- Oil returning to a small hydraulic tank must not go straight to the suction strainer. It should slow down and lose its air first.
- The tank is 259 mm long, 294 mm wide and 323 mm high inside its steel walls.
- Return and suction lie in opposite halves of the width, each about 90 mm from the middle. The return is near mid-length, the suction 60 mm nearer the rear wall.
- Flow: 15 L/min.
- The tank's top comes off for cleaning, and both halves must drain through one hole in the floor.
- Always in oil. 25 a year.

A single upright wall across the middle separates return from suction. The question is where to leave the opening. The suction is nearer the rear, so I close the wall there and leave 50 mm open at the front. The oil must then run forward, round the end and back.

Through an opening 50 mm wide and 290 mm high, 15 L/min moves at 250/145 = 1.7 cm/s, slow enough to give air time to rise. The opening goes down to the floor, so both halves drain through one hole.

The piece is a plain rectangle, 209 × 290 mm, laser-cut from 3 mm S235 to suit the welded tank. The oil stands at nearly the same height on both sides, so it carries hardly any load. It is welded to the floor and the rear wall, and its top ends 33 mm below the walls'.

The model, in build123d:

```python
"""Tank baffle. x runs rearward, with the outer faces of the tank's end walls at x = 290 and 555; y is upward from the tank's floor."""

from build123d import *

TANK_X = (290, 555)
TANK_T = 3
BAFFLE_GAP = 50
BAFFLE_H = 290


def polygon(points, radius=0):
    face = Face(Wire.make_polygon(points))
    face = face if face.normal_at().Z > 0 else Face(Wire.make_polygon(points[::-1]))
    return face.fillet_2d(radius, face.vertices()) if radius else face


def oblong(x0, x1, y0, y1, radius=0):
    return polygon([(x0, y0), (x1, y0), (x1, y1), (x0, y1)], radius)


def pierced(outline, holes):
    """An outline less round holes (x, y, d)."""
    with BuildSketch() as flat:
        add(outline)
        for x, y, d in holes:
            with Locations((x, y)):
                Circle(d / 2, mode=Mode.SUBTRACT)
    return flat.face()


outline = oblong(TANK_X[0] + TANK_T + BAFFLE_GAP, TANK_X[1] - TANK_T, 0, BAFFLE_H)
thickness = TANK_T
holes = ()

with BuildPart() as piece:
    extrude(pierced(outline, holes), thickness, dir=(0, 0, 1))

result = piece.part
```
